The control head of a bench instrument is a folded hood that is open along its underside. This part closes it and carries the head on a neck. Sizes in mm from the centreline (x) and the cover's front (y).

- Hood: 5052 aluminium, 2.5 thick. Its opening is 212 wide and runs from y 109 to 358. The part is welded in, flush on both faces.
- Neck: four M4 studs come up at x ±95, y 180 and 315; they are screwed in from below, with no access above.
- Cables: a bundle passes at x 45, y 205, through a grommet for a 20 hole.
- Load: people will lift the instrument by its head, about 115 N shared by the studs. This weight hangs at about y 130, ahead of all four.
- Powder coated after welding. 120 needed yearly.

Welding decides the material: the same 5052 as the hood, in the same 2.5 mm, so the seam melts evenly and can be ground flush on both faces. The part stays flat. It is laser-cut to 212 × 249 mm and needs no bend, because the hood's folded edges stiffen it along both sides.

The studs turn in from below where nobody can hold a nut, so the floor has four 5.4 mm holes for press-in M4 nuts. The weight hangs ahead of the studs, so lifting by the head puts about 115 × (315 − 130) / (315 − 180) = 158 N on the front pair, 79 N on each, pulling the nut's flange against the sheet from above. That is little for an M4 thread. The rear pair is pushed up with about 43 N. The nuts go in after coating, which keeps their threads clean. Their holes, and the seats around them on the upper face, are masked for the coating: powder would close the holes by 0.1 mm or more, and the nut's shank has only hundredths to spare.

One 20 mm hole takes the grommet for the cables. The sheet is tumbled before welding, so the edge of that hole is no longer sharp when the leads are drawn through.

The model, in CadQuery:

```python
"""Head floor."""

import cadquery as cq

CLINCH_HOLE = {3: 4.2, 4: 5.4}  # for self-clinching nuts and standoffs
DEPTH = 358
NECK_SPACERS = [(x, y) for x in (-95, 95) for y in (180, 315)]
SIGNAL_WAY = (45, 205)
WAY_D = 20
HEAD_T = 2.5
HEAD_FRONT = 109
HEAD_FLOOR_HALF = 106  # the seam is ground flush

floor = (
    cq.Workplane("XY")
    .box(2 * HEAD_FLOOR_HALF, DEPTH - HEAD_FRONT, HEAD_T, centered=(True, False, False))
    .translate((0, HEAD_FRONT, 0))
)
neck_holes = cq.Workplane("XY").pushPoints(NECK_SPACERS).circle(CLINCH_HOLE[4] / 2).extrude(HEAD_T)
signal_hole = cq.Workplane("XY").center(*SIGNAL_WAY).circle(WAY_D / 2).extrude(HEAD_T)

result = floor.cut(neck_holes).cut(signal_hole)
```
